- Purpose: fill a pocket low in a submersible's side with buoyancy.
- Pocket: between two upright ribs whose faces are 88 mm apart. Heights are from the floor, depths from the robot's centreline.
- Inboard, a boss of the pressure housing reaches 142 mm. Outboard, the bolts of lifting rings end at 226 mm.
- Above, other floats begin at 212 mm. Below, cable clips hang from the ribs' feet at 75 mm.
- One rib has a 5.5 mm hole through its 16 mm thickness, at depth 176 mm, height 196 mm.
- Load: its own lift, about 8 N in water.
- Pressure up to 275 kPa, in petrol, diesel or water, for years.
- 48 a year.

Lift per litre decides the material: closed-cell PVC foam of 80 kg/m³, milled from a block. Two coats of epoxy paint seal the cut cells against fuel.

The block is 87 x 81 x 122 mm, or 0.85 l with its edges rounded. In water that lifts 0.85 × 0.92 × 9.81 = 7.7 N.

It lies flat against the rib with the hole, and the 1 mm left at the other rib takes the paint. The ribs keep it from tipping, but not from turning about the screw. Its lift acts less than 10 mm outboard of the screw and turns it with under 0.08 N m, which the tightened screw holds; should it slacken, the floats above stop the block within 3°. So one screw is enough. That screw goes into a threaded insert bonded into a 9.1 mm hole, because foam holds no thread.

The inner face keeps 1 mm from the boss and the top 2 mm from the floats above. The outer face ends at 224 mm, 2 mm short of the ring bolts. A block that filled the pocket to 226 mm would leave no room for the 0.2 mm of paint, and the bolts would press into the coat that keeps the fuel out; the 2 mm cost 0.2 N of lift. Corners are rounded by 10 mm and the outer edges by 5 mm, as sharp foam edges chip.

CAD program (build123d, mm):

```python
"""Keel float. Lies between two ribs, screwed to one; the gap at the other takes its paint."""

from build123d import *

MID_X = 962
TRUSS_Z = 212
SIDES = (-1, 1)
X = Vector(1, 0, 0)
LIFT_X = (MID_X - 276, MID_X + 276)
RIB_T, RIB_X = 16, [x + s * 52 for x in LIFT_X for s in SIDES]
BOSS_Y = 142
RIB_FLOAT_SCREW = (176, 196)
FLOAT_EDGE = 5
FLOAT_GAP = 0.5
INSERT_D, INSERT_L = 9, 16


def frame(origin, z, x=None):
    return Plane(origin=origin, z_dir=z, x_dir=x).location


def drill(d, way, depth, points):
    with Locations(*[frame(p, way) for p in points]):
        Cylinder(d / 2, depth, align=(Align.CENTER, Align.CENTER, Align.MIN), mode=Mode.SUBTRACT)


def insert_holes(way, points):
    drill(INSERT_D + 0.1, way, INSERT_L + 3, points)


half = (RIB_X[1] - RIB_X[0] - RIB_T) / 2
with BuildPart() as part:
    with BuildSketch(Plane.XZ.offset(-BOSS_Y - 1)):
        with Locations((-FLOAT_GAP, (88 + TRUSS_Z - 2) / 2)):
            RectangleRounded(2 * (half - FLOAT_GAP), TRUSS_Z - 2 - 88, 10)
    extrude(amount=-81)  # 2 short of the lifting rings' bolts, which would press into its paint
    fillet(part.faces().sort_by(Axis.Y)[-1].edges(), FLOAT_EDGE)
    insert_holes(X, [(-half, *RIB_FLOAT_SCREW)])

result = part.part
```
